This part carries both rear rotors of an indoor quadcopter (200,000 a year), and a child swings it, rear edge up, through 90 degrees. From the hinge line's middle, 6 x 15 mm motors stand 26 mm out, lower ends 13.6 mm down, with 36.5 mm propellers 4.6 mm up; the body has 5.6 mm saddles 1.7 to 3.7 mm out, open below until a screwed cap closes them, flanks hollowed to 22.3 mm radius about each motor, a level stop 5 mm up at 20.7 mm radius, and an end stop sloping up forward at 39 degrees, 2.15 mm off the line; each 40.5 mm grille seats 3.5 mm up, its 4.2 mm forked tabs (middle one 40 degrees aft of outboard, others 115 degrees either side) hooking 1 mm below the line at 21.8 mm radius. A 3 mm wide spring nose, 2.8 mm above the line when free, presses down at 9 N/mm to hold both ends, four 0.6 mm leads, paired in 3.2 x 4.25 mm plugs that must first pass out of the pods, leave by the middle, and one foot may take 13 N.

One ABS injection moulding joins both rings, so the rotors always tilt together. The axle is 5.4 mm, leaving 0.1 mm of play a side in the saddles. A blow of 13 N on one foot bends it by about 13 × 23 = 300 N·mm; with the lead groove cut, its section modulus is about 12 mm³, so it sees about 25 MPa.

The groove is only 0.8 mm deep there, and turns forward near the middle to let the leads out. Two thin ribs and a cross rib fan out from each pod to brace the axle's root. The hubs beside the body are spherical, 22.2 mm about each motor, so they clear the hollow flanks by at least 0.1 mm at every angle.

A tooth reaching 4.7 mm from the hinge lifts the spring 1.9 mm in mid-swing and offers it a flank at each end. The 8 mm pods hold the motors by three V ribs that crush, and their slotted feet let the leads out.

The model, in CadQuery:

```python
"""Rear carrier. X runs to the craft's right, Y forward, and Z up from the rings' lower edge, so the hinge line lies at Z = 2."""

import math
import cadquery as cq

WALL = 1
DRAFT, FINE_DRAFT = 1, 0.6
PLAY = 0.1  # a side, in the tilt bearing
ROTOR_X = 26
RING_H, RING_R = 7, 21
BAND_R, BAND_Z = 21.4, 4.5
SEAT_R, SEAT_Z = 20.4, 5.5
LUG_ANGLE, LUG_SPREAD = 40, 115
LUG_R, LUG_W, LUG_ROUND = 22.8, 8.2, 1.8
SLOT_R0, SLOT_R1, SLOT_W = 20.8, 21.85, 4.4
CATCH_W, CATCH_Z = 5.4, 1.1  # steps at the slot's ends for the grille's barbs
SPOKE_W, SPOKE_ROOT_H, SPOKE_TIP_H = 3, 2.6, 1.3
REAR_LEAD_ANGLE = 180
SPOKE_SPREAD = 120
DUCT_W, DUCT_H = 1.4, 2.1  # groove for the motor leads in the inner spoke
KEEPER_R, KEEPER_L, KEEPER_GAP = 12.5, 2.4, 0.6
RAMP_R0, RAMP_R1 = 14, 19.5  # a rear spoke's groove grows shallow on its way to the axle
FAN_ANGLE, FAN_H, FAN_WEB_R, FAN_RIB_R = 28, 1.3, 10.8, 14.5
FAN_HOLE_D, FAN_HOLE_R, FAN_HOLE_ANGLE = 1.5, 9.2, 17
MOTOR_D = 6
MOTOR_Z = -11.6
POD_D, POD_FOOT_Z, POD_ROUND = 8, -14, 1.8
POD_TOP_Z = DUCT_H + WALL
POD_GRIP, POD_FOOT_GRIP, POD_LEDGE_D = 0.12, 0.05, 4  # interference at the ribs, which crush, and at the slotted foot
RIB_FLANK, RIB_ANGLES = 45, (45, 180, 315)  # V ribs, whose crests give before the pod's wall does; straight, to hold the can over its whole length
COLLAR_D = 10
VENT_W, VENT_R, VENT_Z = 1.6, 2.7, -7.5
VENT_ANGLES = (74, 150, 210, 286)  # from the inner spoke
OUTLET_W = 3.4  # a fifth, toward that spoke, lets the leads and their plug out
GUSSET_R, GUSSET_Z = 9, -5
RIM_R0 = 19.05
ARC_R = 22.3  # the body's hollow flank round each rear ring
TAIL_X = ROTOR_X - ARC_R
AXLE_D = 5.4
AXLE_Z = 2
GROOVE_Z, LANE_X0, LANE_X1 = 0.1, 0.9, 2.6  # floor of the leads' groove in the axle, and the lane in which they leave it
TOOTH_R, TOOTH_T, TOOTH_W, TOOTH_ANGLE, TOOTH_ROUND = 4.7, 4.3, 2.9, 129, 0.6  # detent tooth; its angle runs from straight forward over the top


def lean(height, angle=DRAFT):
    return height * math.tan(math.radians(angle))


def polar(radius, angle):
    return radius * math.cos(math.radians(angle)), radius * math.sin(math.radians(angle))


def profile(points, plane="XZ", origin=(0, 0, 0)):
    """A closed outline, by default of radius and height."""
    return cq.Workplane(plane, origin=origin).polyline(points).close()


def turning(points):
    """A solid of revolution about Z."""
    return profile(points).revolve(360, (0, 0, 0), (0, 1, 0))


def slab(points, half):
    """An upright plate, reaching half its thickness to each side of Y = 0."""
    return profile(points, origin=(0, half, 0)).extrude(2 * half)


def panel(x0, x1, y0, y1, z):
    """A level rectangle at height z."""
    return cq.Workplane(origin=((x0 + x1) / 2, (y0 + y1) / 2, z)).rect(x1 - x0, y1 - y0)


def flared(x0, x1, y0, y1, z, height, angle=DRAFT):
    """A block that widens, with sharp corners, from a level rectangle at height z."""
    ease = lean(abs(height), angle)
    return panel(x0 - ease, x1 + ease, y0 - ease, y1 + ease, z + height).extrude(-height, taper=angle)


LUG_ANGLES = [LUG_ANGLE + k * LUG_SPREAD for k in (-1, 0, 1)]


def turned_to(part, angles):
    """Copies of a part, turned about Z."""
    return part.newObject([part.rotate((0, 0, 0), (0, 0, 1), angle).val() for angle in angles])


def tab_slot():
    """Upper part of a lug's slot, with the notch through which the grille's tab leaves the rim."""
    ease = lean(SEAT_Z - CATCH_Z)
    slot = flared(SLOT_R0, SLOT_R1, -SLOT_W / 2, SLOT_W / 2, CATCH_Z, SEAT_Z - CATCH_Z)
    notch = flared(RIM_R0, SLOT_R1 + ease, -SLOT_W / 2 - ease, SLOT_W / 2 + ease, SEAT_Z, RING_H - SEAT_Z)
    return slot.union(notch)


def pod_bore(lead_angle):
    """The motor's seat: drafted, with straight ribs, a lead-in, a ledge, and room for the leads below."""
    ledge, floor, lead_in = POD_LEDGE_D / 2, POD_FOOT_Z + WALL, POD_TOP_Z - 0.7
    seat, grip = (MOTOR_D - POD_FOOT_GRIP) / 2, (MOTOR_D - POD_GRIP) / 2
    mouth = seat + lean(POD_TOP_Z - MOTOR_Z, FINE_DRAFT)
    section = [(0, floor), (ledge - 0.4, floor), (ledge, floor + 0.4), (ledge, MOTOR_Z), (seat, MOTOR_Z), (mouth, POD_TOP_Z), (0, POD_TOP_Z)]
    bore = turning(section).rotate((0, 0, 0), (0, 0, 1), lead_angle + 90)
    root = lean(WALL, RIB_FLANK)
    rib = (
        profile([(grip, 0), (grip + WALL, -root), (grip + WALL, root)], "XY", (0, 0, MOTOR_Z))
        .extrude(POD_TOP_Z - MOTOR_Z)
        .cut(slab([(grip - 0.1, lead_in), (mouth + 0.1, POD_TOP_Z), (grip - 0.1, POD_TOP_Z)], WALL))
    )
    return bore.cut(turned_to(rib, [lead_angle + angle for angle in RIB_ANGLES]))


def gussets():
    """Two webs from the pod to the inner spoke, between which the leads climb."""
    side, root = DUCT_W / 2 + WALL, POD_D / 2 - 0.6
    return (
        slab([(root, 0), (root, GUSSET_Z), (POD_D / 2 + 0.2, GUSSET_Z), (GUSSET_R, 0)], side)
        .intersect(panel(0, 2 * GUSSET_R, -side, side, 0).extrude(GUSSET_Z, taper=FINE_DRAFT))
        .cut(flared(0, 2 * GUSSET_R, -DUCT_W / 2, DUCT_W / 2, 0, GUSSET_Z, FINE_DRAFT))
    )


def keeper_window():
    """The window over the hook that keeps the leads in their groove."""
    return flared(KEEPER_R - KEEPER_L / 2, KEEPER_R + KEEPER_L / 2, -DUCT_W / 2, DUCT_W / 2, 0, RING_H, FINE_DRAFT)


def guard(lead_angle):
    inner = RING_R - WALL
    part = turning([(0, 0), (RING_R - lean(BAND_Z), 0), (RING_R, BAND_Z), (BAND_R - lean(RING_H - BAND_Z), BAND_Z), (BAND_R, RING_H), (0, RING_H)])
    lug = (
        cq.Workplane(origin=(LUG_R - 2 * LUG_ROUND, 0, RING_H))
        .placeSketch(cq.Sketch().rect(4 * LUG_ROUND, LUG_W).vertices().fillet(LUG_ROUND))
        .extrude(-RING_H, taper=FINE_DRAFT)
    )
    part = part.union(turned_to(lug, LUG_ANGLES))
    part = part.cut(turning([(0, 0), (inner - lean(SEAT_Z), 0), (inner, SEAT_Z), (SEAT_R, SEAT_Z), (SEAT_R + lean(RING_H - SEAT_Z), RING_H), (0, RING_H)]))
    catch = panel(SLOT_R0, SLOT_R1, -CATCH_W / 2, CATCH_W / 2, 0).extrude(CATCH_Z)
    part = part.cut(turned_to(tab_slot().union(catch), LUG_ANGLES))

    # Pod with its round foot, vents and collar
    foot = POD_D / 2 - 0.05
    pod = (
        turning([(0, POD_FOOT_Z), (foot, POD_FOOT_Z), (foot + lean(-POD_FOOT_Z, FINE_DRAFT), 0), (COLLAR_D / 2, 0), (COLLAR_D / 2, SPOKE_TIP_H),
                 (POD_D / 2 + 0.2, POD_TOP_Z), (0, POD_TOP_Z)])
        .faces("<Z").edges().fillet(POD_ROUND)
    )
    vent, outlet = (panel(r, POD_D, -width / 2, width / 2, POD_FOOT_Z).extrude(VENT_Z - POD_FOOT_Z, taper=DRAFT)
                    for r, width in ((VENT_R, VENT_W), (POD_LEDGE_D / 2 - 0.7, OUTLET_W)))
    pod = pod.cut(turned_to(vent, [lead_angle + angle for angle in VENT_ANGLES])).cut(turned_to(outlet, [lead_angle]))
    part = part.union(pod)

    # Two plain spokes, and the inner one with its hook for the leads
    root, tip = POD_D / 2 - 0.7, inner + 0.3
    spoke = slab([(root, 0), (tip, 0), (tip, SPOKE_TIP_H), (root, SPOKE_ROOT_H)], SPOKE_W / 2)
    part = part.union(turned_to(spoke, [lead_angle - SPOKE_SPREAD, lead_angle + SPOKE_SPREAD]))
    side = DUCT_W / 2 + WALL
    channel = panel(root, tip, -side, side, 0).extrude(POD_TOP_Z, taper=DRAFT)
    keeper = panel(KEEPER_R - KEEPER_L / 2, KEEPER_R + KEEPER_L / 2, -side, DUCT_W / 2 - KEEPER_GAP, 0).extrude(-WALL)
    part = part.union(turned_to(channel.union(keeper).union(gussets()), [lead_angle]))
    return part.cut(turned_to(keeper_window(), [lead_angle])).cut(pod_bore(lead_angle))


HUB_W = AXLE_D + 1.4
AXLE_END = ROTOR_X - RAMP_R1
HUB_R = ARC_R - PLAY  # the hubs are spherical about the rings' centres, to clear the flanks at every tilt


def rear_guard():
    """The right ring: the guard mirrored, so that its middle lug lies aft, with a fan of ribs that braces the axle."""
    reach = RING_R - WALL / 2
    sector = [(0, 0), polar(reach, REAR_LEAD_ANGLE - FAN_ANGLE), polar(reach, REAR_LEAD_ANGLE + FAN_ANGLE)]
    rib = panel(0, reach, -WALL / 2, WALL / 2, 0).extrude(FAN_H)
    holes = (
        cq.Workplane()
        .polarArray(FAN_HOLE_R, REAR_LEAD_ANGLE - FAN_HOLE_ANGLE, 2 * FAN_HOLE_ANGLE, 2)
        .circle(FAN_HOLE_D / 2)
        .extrude(FAN_H)
    )
    fan = (
        cq.Workplane().circle(FAN_RIB_R + WALL / 2).circle(FAN_RIB_R - WALL / 2).extrude(FAN_H)
        .union(cq.Workplane().circle(FAN_WEB_R).extrude(FAN_H))
        .intersect(profile(sector, "XY").extrude(FAN_H))
        .union(turned_to(rib, [REAR_LEAD_ANGLE - FAN_ANGLE, REAR_LEAD_ANGLE + FAN_ANGLE]))
        .cut(holes)
        .cut(cq.Workplane().circle(POD_D / 2).extrude(FAN_H))
    )

    # The inner spoke deepens toward the axle
    side, top = DUCT_W / 2 + WALL - lean(POD_TOP_Z), AXLE_Z + AXLE_D / 2
    ridge = (
        slab([(-POD_D / 2 - 0.2, POD_TOP_Z), (-reach, POD_TOP_Z), (-reach, top), (-RAMP_R0 - 2, top)], side)
        .intersect(panel(-2 * reach, 0, -side, side, POD_TOP_Z).extrude(top, taper=DRAFT))
        .cut(turned_to(keeper_window(), [REAR_LEAD_ANGLE]))
    )
    return guard(REAR_LEAD_ANGLE).mirror("XZ").union(fan).union(ridge)


def rear_duct():
    """The right-hand leads' groove. It runs out shallow along the axle's belly side, and turns forward inside the bearing."""
    low = AXLE_Z - AXLE_D
    floor = [(ROTOR_X - POD_D / 2 - 0.3, DUCT_H), (ROTOR_X - RAMP_R0, DUCT_H), (AXLE_END, GROOVE_Z), (LANE_X0, GROOVE_Z)]
    side = DUCT_W / 2 + lean(-low, FINE_DRAFT)
    turn = [(LANE_X0, 0), (TAIL_X, 0), (TAIL_X, DUCT_W / 2 - 0.1), (LANE_X1, DUCT_W), (LANE_X1, AXLE_D / 2), (LANE_X0, AXLE_D / 2)]
    return (
        slab([*floor, (LANE_X0, low), (AXLE_END + 1, low), (AXLE_END + 1, 0), (floor[0][0], 0)], DUCT_W)
        .intersect(panel(0, ROTOR_X, -side, side, low).extrude(DUCT_H - low, taper=FINE_DRAFT))
        .union(profile(turn, "XY", (0, 0, low)).extrude(GROOVE_Z - low))
    )


def tooth():
    """The detent's tooth. The spring's nose bears on its front flank in flight, and on its rear flank when tilted."""
    half = TOOTH_T / 2
    corner = math.sqrt(TOOTH_R**2 - half**2)
    blank = panel(-TOOTH_W / 2, TOOTH_W / 2, -2 * TOOTH_R, TOOTH_R, AXLE_Z).extrude(TOOTH_R, taper=FINE_DRAFT)  # the tooth's width, with its draft
    return (
        cq.Workplane("YZ", origin=(-TOOTH_W, 0, 0))
        .moveTo(0, -half)
        .lineTo(corner, -half)
        .threePointArc((TOOTH_R, 0), (corner, half))
        .lineTo(0, half)
        .close()
        .extrude(2 * TOOTH_W)
        .edges("|X").edges(">Y").fillet(TOOTH_ROUND)
        .rotate((0, 0, 0), (1, 0, 0), TOOTH_ANGLE)
        .translate((0, 0, AXLE_Z))
        .intersect(blank)
    )


def axle():
    """The right-hand axle: it runs through the ring's wall, and tapers into the spoke."""
    tip = DUCT_W / 2 + 0.5
    section = [(0, 0), (0, AXLE_D / 2), (AXLE_END - 0.5, AXLE_D / 2), (AXLE_END + 2.5, tip), (AXLE_END + 2.5, 0)]
    return profile(section, "XY", (0, 0, AXLE_Z)).revolve(360, (0, 0, 0), (1, 0, 0))


hub = (
    panel(-1, ROTOR_X, -HUB_W / 2, HUB_W / 2, RING_H)
    .extrude(-RING_H, taper=DRAFT)
    .intersect(cq.Workplane(origin=(ROTOR_X, 0, AXLE_Z)).sphere(HUB_R))
    .cut(cq.Workplane(origin=(ROTOR_X, 0, 0)).circle(SEAT_R + 0.2).extrude(RING_H))
)
carrier = (
    rear_guard()
    .translate((ROTOR_X, 0, 0))
    .union(hub)
    .union(axle())
    .cut(rear_duct())
)
carrier = carrier.union(carrier.mirror("YZ")).union(tooth())

result = carrier
```
